The output socket of our electric guitar sits in the rim of the body, and something has to hold it there. Design that piece, 4,000 a year.

Datum is the centre of a 22 mm bore in the rim. The rim is convex there, with a 110 mm radius that holds for 24 mm along the edge each way. The body is 45 thick and its edges are rounded by 5, which leaves a 35 mm band that is straight across. The wood is a hardwood. The socket has an M9 bushing with 4.3 mm of usable thread above the rim's surface; a 0.5 mm washer, 14 across, and a 2 mm nut go on it from outside. Its body is 18 across and goes into the bore.

Cables get stepped on: allow for 100 N straight out. The piece is handled, knocked and sweated on.

A straight pull of 100 N goes through the socket into the plate and out to its screws, so the plate works as a short beam. DC01 steel, 1.5 mm thick, is laser cut, rolled to the rim's 110 mm radius, drilled and chromed.

It is a 46 × 27 mm oval. That stays inside the 24 mm of true radius each way and the 35 mm band, and overlaps the bore by 2.5 mm at the sides.

Two countersunk 3 mm holes lie 17.5 mm from the centre along the curve, 6.5 mm outside the bore, so the wood screws have solid timber. At the 9.5 mm socket hole the stress is 50 × 17.5 / 6.6 = 133 MPa, under DC01's lowest yield of 140 MPa, without counting the washer's help.

Plate, washer and nut take 4 mm of the 4.3 mm of thread, so a thicker plate would cost thread in the nut.

The model, in CadQuery:

```python
"""Jack plate. An oval, rolled to the body's edge."""

from math import cos, sin
import cadquery as cq

BODY_T = 45
JACK_EDGE_R = 110
SMALL_SCREW = (3, 5, 1.8)
PANEL_HOLE = 9.5
JACK_PLATE, JACK_PLATE_T, JACK_SCREW_ARC = (46, 27), 1.5, 17.5


def round_jack(arc, lift=0):
    """A place on the jack plate's seat, so far along the edge."""
    a = arc / JACK_EDGE_R
    r = JACK_EDGE_R + lift
    return cq.Plane(
        origin=(r * sin(a), 0, r * cos(a) - JACK_EDGE_R),
        xDir=(cos(a), 0, -sin(a)),
        normal=(sin(a), 0, cos(a)),
    )


rolled = (
    cq.Workplane("XZ", origin=(0, 0, -JACK_EDGE_R))
    .circle(JACK_EDGE_R + JACK_PLATE_T)
    .circle(JACK_EDGE_R)
    .extrude(BODY_T / 2, both=True)
)

part = (
    cq.Workplane("XY")
    .slot2D(*JACK_PLATE)
    .circle(PANEL_HOLE / 2)
    .extrude(JACK_PLATE[1], both=True)
    .intersect(rolled)
)

for s in (-1, 1):
    part = (
        part.copyWorkplane(cq.Workplane(round_jack(s * JACK_SCREW_ARC, JACK_PLATE_T)))
        .pushPoints([(0, 0)])
        .cskHole(SMALL_SCREW[0], SMALL_SCREW[1], 90)
    )

result = part
```
